This is the body of a 60 mm axial fan for servers. It ducts the air, takes the swirl out of it and carries the motor. Datum: centre of the outlet face, z toward the inlet.

- Outline 60 x 60 x 38 mm; four 4.5 mm holes on a 50 mm square. Hooks catch 3.9 mm behind each face.
- Blade tips: radius 28.1 mm, z 13 to 30. Hub: radius 17.2 mm from z 11.
- Brass bearing tube: 10 mm diameter, z 3 to 25, with a 12 mm collar from z 7.5 to 11 and a diamond knurl below it.
- Circuit board: 30 mm diameter, underside at z 7.5, notch of 1 mm radius in its edge at −22.5°.
- Shaft end at z 1, with a 6 mm clip.
- Four 1.3 mm leads run from the board at +x to the edge x 30, y −11 to −18.
- A 33 mm label closes the middle of the outlet.
- For x below 0, fingers need the space outside radius 31 between the flanges.
- Motor torque 0.02 N·m; 14,000 rpm; air at 45 °C; UL 94 V-0.
- 200,000 a year.

The frame must hold a small motor stiffly in warm air, so I choose PBT with 30 % glass, V-0. It is injection moulded round the brass tube, which leaves no joint to align.

The bore is 28.6 mm in radius at z 10 and opens by 0.6° of draft toward the inlet. That leaves 0.5 to 0.7 mm at the blade tips. Both mouths flare to 30.8 mm toward the corners.

Six curved vanes, 10 mm high, turn the swirl toward the axis and carry the motor base. A seventh strut holds a 4.7 mm groove for the leads. Seen along the axis the vanes do not overlap, so the mould opens straight there; the outside between the flanges needs two side slides, drawn along x. A finger of the flange keeps the leads in their notch.

The base is a cup with a 1.7 mm floor and a side wall that thins from 1.6 to 1.5 mm at the rim. Eight ribs brace the boss round the tube and seat the board at z 7.5; a post on one of them enters the board's notch. A well of 7.5 mm radius leaves room for the clip.

Between the 4 mm flanges the shroud keeps to 31 mm radius. Its two outer ribs stand only on the +x side, clear of fingers.

The model, in FreeCAD:

```python
"""Frame."""

import FreeCAD as App
import Part
from FreeCAD import Vector
from math import radians, tan

DRAFT = 0.6
LEAN = tan(radians(DRAFT))
FAN, DEPTH, HOLE_PITCH, HOLE_D = 60, 38, 50, 4.5  # standard fan 60 x 38
FLANGE, CORNER_R, SHROUD_R = 4, 3.5, 31
RIB_R, RIB_W, RIB_PITCH = 32.5, 1.5, 10
RIB_END = 24  # the ribs stop at this y on either side, and leave the -x side free for the fingers
BORE_R, FLARE_R, FLARE_L, FLAT_R = 28.6, 30.8, 6, 28.7
BASE_R = 17.2
BASE_WALL, VANE_H, VANE_CURL = 1.7, 10, 5.5
VANES, VANE_START, VANE_SKEW, VANE_T = 7, 2, 36, 1.1  # the first vane is the lead channel
CHANNEL_W, CHANNEL_WALL, CHANNEL_IN = 4.7, 1.5, 5.5
NOTCH_X, NOTCH_FROM, NOTCH_TO, KEEPER_T, KEEPER_H, KEEPER_L = 27.8, 11.3, 17.5, 1, 2.2, 4.5
WELL_R, WELL_H, BOSS_H = 7.5, 3, 7.5  # room for the clip, and the tube's boss
BASE_RIBS, BASE_RIB_T, KEY_ANGLE, KEY_R, KEY_PLAY = 8, 1.2, -22.5, 1, 0.15  # ribs brace the boss and seat the board, and one keys it
TUBE_D = 10
BOARD_D = 30

ORIGIN, Z_AXIS = Vector(0, 0, 0), Vector(0, 0, 1)


def turned(*outline, seam=0):
    """A solid of revolution about z from (radius, z) corners."""
    points = [Vector(r, 0, z) for r, z in outline]
    face = Part.Face(Part.makePolygon(points + points[:1]))
    return face.revolve(ORIGIN, Z_AXIS, 360).rotated(ORIGIN, Z_AXIS, seam)


def span(xs, ys, zs):
    """A box between pairs of coordinates."""
    size = xs[1] - xs[0], ys[1] - ys[0], zs[1] - zs[0]
    return Part.makeBox(*size, Vector(xs[0], ys[0], zs[0]))


def drafted(xs, ys):
    """A box as high as the flange, with draft on its four sides."""
    inset = LEAN * FLANGE
    wedge = Part.makeWedge(
        xs[0], 0, -ys[1], -ys[1] + inset, xs[0] + inset,
        xs[1], FLANGE, -ys[0], -ys[0] - inset, xs[1] - inset,
    )
    return wedge.rotated(ORIGIN, Vector(1, 0, 0), 90)


def rectangle(x, length, width, z):
    """A rectangular wire centred on (x, 0) at height z."""
    a, b = length / 2, width / 2
    corners = (x - a, -b), (x + a, -b), (x + a, b), (x - a, b), (x - a, -b)
    return Part.makePolygon([Vector(px, py, z) for px, py in corners])


def slot(x, length, width, z):
    """A slot-shaped wire along x, centred on (x, 0) at height z."""
    r = width / 2
    left, right = x - length / 2 + r, x + length / 2 - r
    p1, p2 = Vector(left, r, z), Vector(right, r, z)
    p3, p4 = Vector(right, -r, z), Vector(left, -r, z)
    curves = [
        Part.LineSegment(p1, p2),
        Part.Arc(p2, Vector(right + r, 0, z), p3),
        Part.LineSegment(p3, p4),
        Part.Arc(p4, Vector(left - r, 0, z), p1),
    ]
    return Part.Wire([curve.toShape() for curve in curves])


VANE_PLACES = [
    App.Placement(ORIGIN, App.Rotation(Z_AXIS, VANE_START - i * 360 / VANES))
    * App.Placement(Vector(BASE_R, 0, 0), App.Rotation(Z_AXIS, -VANE_SKEW))
    for i in range(VANES)
]
CHANNEL_Y = -(CHANNEL_WALL + CHANNEL_W) / 2
STRUT_W = CHANNEL_W + 2 * CHANNEL_WALL
VANE_BELLY = [
    Vector(-3, y, z)
    for y, z in ((-VANE_T / 2, 0), (-0.4 * VANE_CURL, VANE_H / 2), (-VANE_CURL, VANE_H))
]  # nearly axial at the outlet


def lee(strut):
    """The room that a vane or the lead channel covers, seen from the inlet."""
    if strut:
        return span((-3, 19), (CHANNEL_Y - STRUT_W / 2, CHANNEL_Y + STRUT_W / 2), (0, VANE_H))
    belly = Part.Arc(*VANE_BELLY).toShape()
    sides = Part.makePolygon(
        [VANE_BELLY[2], Vector(-3, VANE_T / 2, VANE_H), Vector(-3, VANE_T / 2, 0), VANE_BELLY[0]]
    )
    return Part.Face(Part.Wire([belly] + sides.Edges)).extrude(Vector(22, 0, 0))


def lee_ring():
    """The passage behind the vanes, with draft toward the inlet."""
    step = 2 * LEAN * VANE_H
    return turned((BASE_R + step, 0), (BORE_R - step, 0), (BORE_R - step / 2, VANE_H), (BASE_R + step / 2, VANE_H),
                  seam=180)


def vane(strut):
    """A curved guide vane, or the strut that carries the leads; the flare behind it is filled."""
    if strut:
        half = [(STRUT_W / 2, 0), (STRUT_W / 2 - 0.2, FLANGE + 0.5), (1, FLANGE + 2.2)]
        outline = [(CHANNEL_Y + y, z) for y, z in half] + [(CHANNEL_Y - y, z) for y, z in half[::-1]]
        wire = Part.makePolygon([Vector(-3, y, z) for y, z in outline + outline[:1]])
    else:
        belly = Part.Arc(*VANE_BELLY).toShape()
        middle = belly.valueAt((belly.FirstParameter + belly.LastParameter) / 2)
        thick = Vector(0, 1.3 * VANE_T, 0)
        top, foot = VANE_BELLY[2] + thick, Vector(-3, VANE_T / 2, 0)
        wire = Part.Wire([
            belly,
            Part.LineSegment(VANE_BELLY[2], top).toShape(),
            Part.Arc(top, middle + thick, foot).toShape(),
            Part.LineSegment(foot, VANE_BELLY[0]).toShape(),
        ])
    filling = lee(strut).cut(lee_ring().transformed(VANE_PLACES[0].inverse().toMatrix()))
    return filling.fuse(Part.Face(wire).extrude(Vector(22, 0, 0)))


def lead_way():
    """The leads' groove, from a window in the motor base to a notch through the flange."""
    groove = drafted(
        (-CHANNEL_IN, FAN / 2 - CHANNEL_IN), (CHANNEL_Y - CHANNEL_W / 2, CHANNEL_Y + CHANNEL_W / 2)
    ).transformed(VANE_PLACES[0].toMatrix())
    notch = drafted((NOTCH_X, NOTCH_X + FAN / 2), (-NOTCH_TO, -NOTCH_FROM))
    limit = drafted((KEEPER_T - FAN / 2, FAN / 2 - KEEPER_T), (-FAN / 2, FAN / 2))
    return groove.fuse(notch).common(limit)


def air_way():
    """The bore with its flared mouths, round the motor base. The square named inlet lies at z 0, the fan's outlet face; the one named outlet lies at the fan's inlet."""
    inlet, waist, outlet = [2 * (FLAT_R + LEAN * abs(z - VANE_H)) for z in (0, VANE_H, DEPTH)]
    way = Part.makeLoft(
        [rectangle(0, inlet, inlet, 0), rectangle(0, waist, waist, VANE_H), rectangle(0, outlet, outlet, DEPTH)],
        True,
        True,
    )
    # the seam lies within the lead channel
    way = way.common(
        turned((BASE_R - LEAN * VANE_H, 0), (FLARE_R, 0), (BORE_R + 0.05, FLARE_L), (BORE_R, VANE_H),
               (BORE_R + LEAN * (DEPTH - FLARE_L - VANE_H), DEPTH - FLARE_L), (FLARE_R, DEPTH), (0, DEPTH),
               (0, VANE_H), (BASE_R, VANE_H), seam=VANE_START - 20)
    )
    way = way.cut(vane(True).transformed(VANE_PLACES[0].toMatrix()))
    guide = vane(False)
    for place in VANE_PLACES[1:]:
        way = way.cut(guide.transformed(place.toMatrix()))
    return way


def base_room():
    """The inside of the motor base: the board's ribbed recess, the clip's well, and the boss that is moulded round the tube's diamond knurl."""
    rim, seat, boss, step = BASE_R - BASE_WALL, TUBE_D / 2, TUBE_D / 2 + BASE_WALL, WELL_H + BASE_WALL
    room = turned((0, BOSS_H), (boss, BOSS_H), (boss + 0.1, step), (WELL_R + BASE_WALL - 0.2, step), (WELL_R + BASE_WALL, BASE_WALL),
                  (rim, BASE_WALL), (rim + 0.2, VANE_H), (0, VANE_H), seam=KEY_ANGLE)

    length, spread = BASE_R - boss, 2 * LEAN * BOSS_H
    rib_x = boss - 0.5 + length / 2
    rib = Part.makeLoft(
        [rectangle(rib_x, length + spread, BASE_RIB_T + spread, 0), rectangle(rib_x, length, BASE_RIB_T, BOSS_H)],
        True,
        True,
    )
    for i in range(BASE_RIBS):
        room = room.cut(rib.rotated(ORIGIN, Z_AXIS, KEY_ANGLE + i * 360 / BASE_RIBS))

    key_top = 2 * (KEY_R - KEY_PLAY)
    key_foot = key_top + 2 * LEAN * (VANE_H - 1)
    key_x = BOARD_D / 2 + 1
    key = Part.makeLoft(
        [slot(key_x, 2 + key_foot, key_foot, 0), slot(key_x, 2 + key_top, key_top, VANE_H - 1)],
        True,
        True,
    )
    room = room.cut(key.rotated(ORIGIN, Z_AXIS, KEY_ANGLE))

    return room.fuse(turned((0, 0), (WELL_R + 0.1, 0), (WELL_R, WELL_H), (seat, WELL_H), (seat, BOSS_H), (0, BOSS_H)))


reach = 0.75 * FAN
thin = FLANGE - (reach - SHROUD_R) * tan(radians(1))

low, high = [
    turned((BORE_R, z - RIB_W / 2 - 0.1), (RIB_R, z - RIB_W / 2), (RIB_R, z + RIB_W / 2), (BORE_R, z + RIB_W / 2 + 0.1))
    for z in ((DEPTH - RIB_PITCH) / 2, (DEPTH + RIB_PITCH) / 2)
]
ribs = low.fuse(high).common(span((0, reach), (-RIB_END, RIB_END), (0, DEPTH)))

block = span((-FAN / 2, FAN / 2), (-FAN / 2, FAN / 2), (0, DEPTH))
block = block.makeFillet(CORNER_R, [edge for edge in block.Edges if edge.BoundBox.ZLength > DEPTH / 2])
for x in (-HOLE_PITCH / 2, HOLE_PITCH / 2):
    for y in (-HOLE_PITCH / 2, HOLE_PITCH / 2):
        block = block.cut(Part.makeCylinder(HOLE_D / 2, DEPTH, Vector(x, y, 0)))

part = (
    turned((0, 0), (reach, 0), (reach, thin), (SHROUD_R, FLANGE), (SHROUD_R, DEPTH - FLANGE),
           (reach, DEPTH - thin), (reach, DEPTH), (0, DEPTH))
    .fuse(ribs)
    .common(block)
    .cut(air_way())
    .cut(base_room())
    .cut(lead_way())
)

# a finger of the flange keeps the leads in the notch
outer = (FAN / 2 - KEEPER_T - 0.2, FAN / 2)
part = part.cut(span(outer, (-NOTCH_TO, -NOTCH_FROM), (KEEPER_H, FLANGE)))
part = part.cut(span(outer, (KEEPER_L - NOTCH_TO, -NOTCH_FROM), (0, FLANGE)))

result = part.removeSplitter()
Part.show(result)
```
